Two batteries lie side by side in the back pack of a walking exoskeleton, in cradles 14 mm deep, and this part keeps them from lifting out. Together they weigh 1.75 kg, so it holds 17 N when the pack lies on its lid and about 34 N in a jolt. From the main battery's middle, x across the pack, the batteries span x = -120 to 76. Two bosses with M3 threads stand at x = -126 and x = 82, on one line, with their tops 2 mm above the batteries. Foam tape 18 mm wide and 3 mm thick fills that gap. A circuit board begins at x = 89, the pack's wall at x = -145, and the lid is 19 mm above the bosses. The pack is dry inside. The yearly need is 100.

A flat bar across both batteries is enough, because the cradles already hold them sideways. I cut it by laser from 2 mm 6061-T6 sheet: 220 mm long, 18 wide like the tape, with two 3.4 mm holes 208 mm apart. It needs no bend, since the bosses stand just high enough to squeeze the foam from 3 to 2 mm.

In a jolt, 34 N spread over the span gives 34 x 208 / 8 = 0.88 N m. On a section of 12 mm³ that is 74 MPa, far under the alloy's yield. The bar may bow by up to 5 mm, which still leaves the batteries 9 mm deep in their cradles and clear of the lid. The ends run only 6 mm past the holes, so the bar stops 1 mm short of the circuit board's edge. The corners have a 4 mm radius, and tumbling takes the burr off near the wires.

CAD program (build123d, mm):

```python
"""Battery clamp. x runs from the main battery's middle, y up from the exoskeleton's hip axis, z from the bosses' tops."""

from build123d import *

CLEAR = {3: 3.4, 4: 4.5, 5: 5.5, 6: 6.6, 8: 9}  # ISO 273, medium
CLAMP_SCREWS, CLAMP_BAR = ((-126, 192), (82, 192)), (18, 2)

(x0, y), (x1, _) = CLAMP_SCREWS
with BuildPart() as clamp:
    with BuildSketch():
        with Locations(((x0 + x1) / 2, y)):
            RectangleRounded(x1 - x0 + 12, CLAMP_BAR[0], 4)
        with Locations(*CLAMP_SCREWS):
            Circle(CLEAR[3] / 2, mode=Mode.SUBTRACT)
    extrude(amount=CLAMP_BAR[1])

result = clamp.part
```
